The front of a toy's dart launcher turns a third of a turn for every shot, at 83 rpm. Design that front piece. The drum's axis is z, positive into the launcher, in mm.

The outer shell has a 32.5 mm hole, and its inner floor lies at z 2.2. A barrel block behind joins your piece at z 3.6 and turns with it; it has 2.5 mm holes on a 16.2 radius at 30°, 150° and 270°.

Three darts sit on an 8 mm radius at 90°, 210° and 330°. Their shafts and collars are 4 mm across, their soft heads 7 mm, and children load them from the front. At z 3.65 a flat catch slides over each bore and holds its dart; the dart's spring, which bears on the drum behind, presses it toward you with 3.9 N.

On the axis a fixed cam has a 2.4 mm pivot that ends at z 0.9 and needs steadying. Drops land on this end. 100,000 a year.

The darts press their catches on this piece with 3 × 3.9 = 12 N, which its joint to the barrel block carries. The body is 32 mm across, with 0.25 mm of play in the hole, and a flange of 38.8 mm behind the floor. The drum can turn but can't come out.

I use black ABS, moulded along the bores. It glues well to the barrel block, and three pegs on the 16.2 mm radius set the angle.

Each bore is 4.35 mm at its narrowest. It widens at the mouth to guide a child's hand, and has a cone at the inner end, so that the dart's collar doesn't catch on its way out. The nozzles stand forward to z −12, and inside they continue as posts up to z 3.6, where the catches rest on them.

Between the posts the body is hollow with 1.6 mm walls, about 1.4 mm round the front step, to avoid sinks. The step's radius is 14.2 mm, which leaves over 0.8 mm for the mould's steel between each post and the step's wall. At 13.2 mm the hollow would shrink there to a slit of 0.2 mm and less, and steel that thin would soon break. A small boss in the middle has a 2.9 mm hole for the cam's pivot.

CAD program (CadQuery, mm):

```python
"""Muzzle. A lead-in at the inner end of each bore lets the dart's collar pass; the middle boss steadies the cam."""

import math
import cadquery as cq

DRAFT = 0.9
CORE_DRAFT = 0.55
MUZZLE_D, MUZZLE_STEP, MUZZLE_FACE, NOZZLE_D, NOZZLE_END = 32, (14.2, -4.5), -7, 7.4, -12
BORES, BORE_R, BORE_D, LEAD_IN = (330, 210, 90), 8, 4.35, 0.9  # in the order of firing
DRUM_PLAY, DRUM_FLANGE, DRUM_PEG_R = 0.25, (19.4, 2.4), 16.2
DECK = 3.6
CAM_PIVOT_D = 2.4
CENTRE = [(0, 0)]


def slope(degrees):
    return math.tan(math.radians(degrees))


def polar(radius, degrees):
    return radius * math.cos(math.radians(degrees)), radius * math.sin(math.radians(degrees))


def rod(places, d, h0, h1, draft=DRAFT):
    """A pin, boss or hole at each place: d across at height h0, narrowing down to h1."""
    length = h0 - h1
    cone = cq.Solid.makeCone(d / 2, d / 2 - length * slope(draft), length, cq.Vector(0, 0, h0), cq.Vector(0, 0, -1))
    return cq.Workplane("XY").pushPoints(places).eachpoint(lambda at: cone.moved(at))


def turned(profile, places=CENTRE):
    """Revolved about the vertical through each place, from points (r, z)."""
    solid = cq.Workplane("XZ").polyline(profile).close().revolve(360, (0, 0), (0, 1)).val()
    return cq.Workplane("XY").pushPoints(places).eachpoint(lambda at: solid.moved(at))


BORE_PLACES = [polar(BORE_R, turn) for turn in BORES]
DRUM_PEGS = [polar(DRUM_PEG_R, turn + 180) for turn in BORES]


def muzzle_room(wall):
    r, (step, shelf) = MUZZLE_D / 2, MUZZLE_STEP
    return turned([
        (0, MUZZLE_FACE + wall),
        (step - wall, MUZZLE_FACE + wall),
        (step - wall + 0.3, shelf + wall),
        (r - wall - 0.2, shelf + wall),
        (r - wall, DECK + 0.1),
        (0, DECK + 0.1),
    ])


def muzzle_bores():
    r, top = BORE_D / 2, DECK - LEAD_IN
    return turned([
        (0, NOZZLE_END),
        (r + 0.4, NOZZLE_END),
        (r + 0.15, NOZZLE_END + 0.5),
        (r, top),
        (r + LEAD_IN * slope(25), DECK),
        (0, DECK),
    ], BORE_PLACES)


r, (step, shelf), (rim, flange) = MUZZLE_D / 2, MUZZLE_STEP, DRUM_FLANGE
body = [
    (0, MUZZLE_FACE),
    (step - 0.6, MUZZLE_FACE),
    (step, shelf),
    (r - 1, shelf),
    (r - 0.1, shelf + 0.9),
    (r, flange),
    (rim, flange),
    (rim, DECK),
    (0, DECK),
]
peg = [(0, DECK), (1.17, DECK), (1.17, DECK + 3), (0.85, DECK + 3.4), (0, DECK + 3.4)]

room = (
    muzzle_room(1.6)
    .cut(rod(CENTRE, CAM_PIVOT_D + 2.2, DECK + 0.2, MUZZLE_FACE, -DRAFT))
    .cut(rod(BORE_PLACES, NOZZLE_D - 0.2, DECK + 0.2, MUZZLE_FACE, -DRAFT))
)

result = (
    turned(body)
    .union(rod(BORE_PLACES, NOZZLE_D, MUZZLE_FACE + 0.5, NOZZLE_END, 3))
    .cut(room)
    .union(turned(peg, DRUM_PEGS))
    .cut(muzzle_bores())
    .cut(rod(CENTRE, CAM_PIVOT_D + 2 * DRUM_PLAY, DECK, MUZZLE_FACE + 2, CORE_DRAFT))
)
```
